Two battery trays stand side by side in a case 433 x 132 mm. Design the removable piece that keeps them in and carries two moulded front covers. Coordinates (right, up) are from the centre of the front frame's face.

- Tray edges push forward at x = ±2.6 and ±201.8: 250 N a tray, half per edge.
- Fixed 45° hooks at x = 0 and ±203.7 rise forwards; at the frame's face they reach from y = -20.5 up to -6.5. They are 14 high, and 2.4 thick at the middle.
- M4 threads: (±208, -46), (±208, 38), (0, 57.2).
- Tray handles, 106 wide, at x = ±102, y = 34 to 47; a hand must reach under them.
- Rows of air holes at y = 57, x = ±(32 to 172).
- Covers, 428 x 127 inside: 3.3 mm pins at y = 0, x = -167.1, -30.6, 55.7, 167.1; latches catching at y = ±38.2, x = -176.9, -40.4, 36; M3 screws at (180.8, ±47.4).

2,000 a year.

Each tray edge pushes with 125 N, and each lies within about 3 mm of a hook. Three slots, 3.6 x 16 mm, therefore hang the plate on the hooks, which take the push where it arrives instead of letting the middle bow. They also carry the plate while its screws are driven; tightened, these stop it riding up the 45° slopes. Since the hooks place it, the M4 holes can be a loose 5.5 mm.

Two notches, 110 mm wide and open at the top, pass the handles and leave 24 mm below them for fingers. The main sheet stops at y = 53, under the air holes. Above it rise only a 16 mm ear for the middle screw and four 26 mm tabs, which leave most of the holes free.

The tabs and the lower edge are folded 8 mm forward. At 426 x 126 mm overall they fit inside the covers. Pin holes, six latch slots and two tapped M3 collars hold the covers.

It is 1.2 mm DC01, turret punched, folded and powder coated.

The part in CadQuery (millimetres):

```python
"""Retaining plate."""

import cadquery as cq

H = 132
T, R = 1.2, 1.2  # sheet thickness and inside bend radius
COLLAR = 1.2  # height of tapped collars
MOUTH = 115.5  # top of the tray opening
HEADER_Z = (MOUTH + H - T) / 2
BAT_W = 65
SLACK_W = 3
PLAY = 0.75
TRAY_W = 3 * BAT_W + 2 * T + SLACK_W
TRAY_X = T + PLAY + TRAY_W / 2
GRIP_W = 106
BAY = TRAY_X + TRAY_W / 2 + PLAY
WALL_H = MOUTH - T
WALL_Z = T + WALL_H / 2
CLEAT_H = 14
CLEAT_SLOTS = [(x, WALL_Z - H / 2 + 2 * T - CLEAT_H / 2 - 1) for x in (-BAY - T, 0, BAY + T)]
PLATE_W, PLATE_H, PLATE_EDGE, PLATE_FLANGE = 426, 126, 53, 8
PLATE_SCREWS = [(x, y) for x in (-208, 208) for y in (-46, 38)] + [(0, HEADER_Z - H / 2)]
CELL, RIB, WIDE_RIB = 25.3, 2, 4.2
RIBS = [RIB] * 7 + [WIDE_RIB, WIDE_RIB, RIB, RIB, WIDE_RIB, RIB, RIB]
FIELD_W = (len(RIBS) + 1) * CELL + sum(RIBS)
COLUMNS = [(CELL - FIELD_W) / 2 + i * CELL + sum(RIBS[:i]) for i in range(len(RIBS) + 1)]
PITCH = 7.9
BAR = 3.7
BAFFLE_W = 14
BEZEL_SCREWS = [((COLUMNS[-2] + COLUMNS[-1]) / 2, s * 6 * PITCH) for s in (-1, 1)]
PINS = [(COLUMNS[i], 0) for i in (1, 6, 9, 13)]
LATCH_Y = 4.5 * PITCH + BAR / 2
LATCH_EDGE = 0.8
LATCHES = [(COLUMNS[i] + side * (CELL + BAFFLE_W) / 4, s) for i, side in ((1, -1), (6, -1), (8, 1)) for s in (-1, 1)]


def folded(start, end, edge, bend):
    """A strip from start to end along x, lying between y = edge and y = bend, with a flange up at the bend."""
    inside = bend - T if bend > edge else bend + T
    middle = (start + end) / 2
    return (
        cq.Workplane("YZ", origin=(start, 0, 0))
        .polyline([(edge, 0), (bend, 0), (bend, PLATE_FLANGE), (inside, PLATE_FLANGE), (inside, T), (edge, T)])
        .close()
        .extrude(end - start)
        .edges(cq.selectors.NearestToPointSelector((middle, bend, 0)))
        .fillet(R + T)
        .edges(cq.selectors.NearestToPointSelector((middle, inside, T)))
        .fillet(R)
    )


top = PLATE_H / 2
p = folded(-PLATE_W / 2, PLATE_W / 2, PLATE_EDGE, -top)
for x in (-PLATE_W / 2, -40, 14, PLATE_W / 2 - 26):  # tabs that carry the bezels, clear of most of the frame's vents
    p = p.union(folded(x, x + 26, 0, top))
# ear for the middle screw, by which the plate also braces the frame
p = p.union(cq.Workplane("XY").box(16, top, T, centered=(True, False, False)))

result = (
    p.copyWorkplane(cq.Workplane("XY", origin=(0, 0, T)))
    # for the trays' handles and a hand
    .pushPoints([(s * TRAY_X, PLATE_EDGE) for s in (-1, 1)])
    .rect(GRIP_W + 4, 86)
    .cutBlind(-T)
    .pushPoints([(x, s * (LATCH_Y + LATCH_EDGE - 2.5)) for x, s in LATCHES])
    .rect(6, 5)
    .cutBlind(-T)
    .pushPoints(CLEAT_SLOTS)
    .rect(3 * T, CLEAT_H + 2)
    .cutBlind(-T)
    .pushPoints(PINS)
    .circle(3.8 / 2)
    .cutBlind(-T)
    # wide, as the cleats place the plate
    .pushPoints(PLATE_SCREWS)
    .circle(5.5 / 2)
    .cutBlind(-T)
    # extruded and tapped holes
    .pushPoints(BEZEL_SCREWS)
    .circle((3 + T) / 2)
    .extrude(-(T + COLLAR))
    .pushPoints(BEZEL_SCREWS)
    .circle(3 / 2)
    .cutBlind(-(T + COLLAR))
)
```
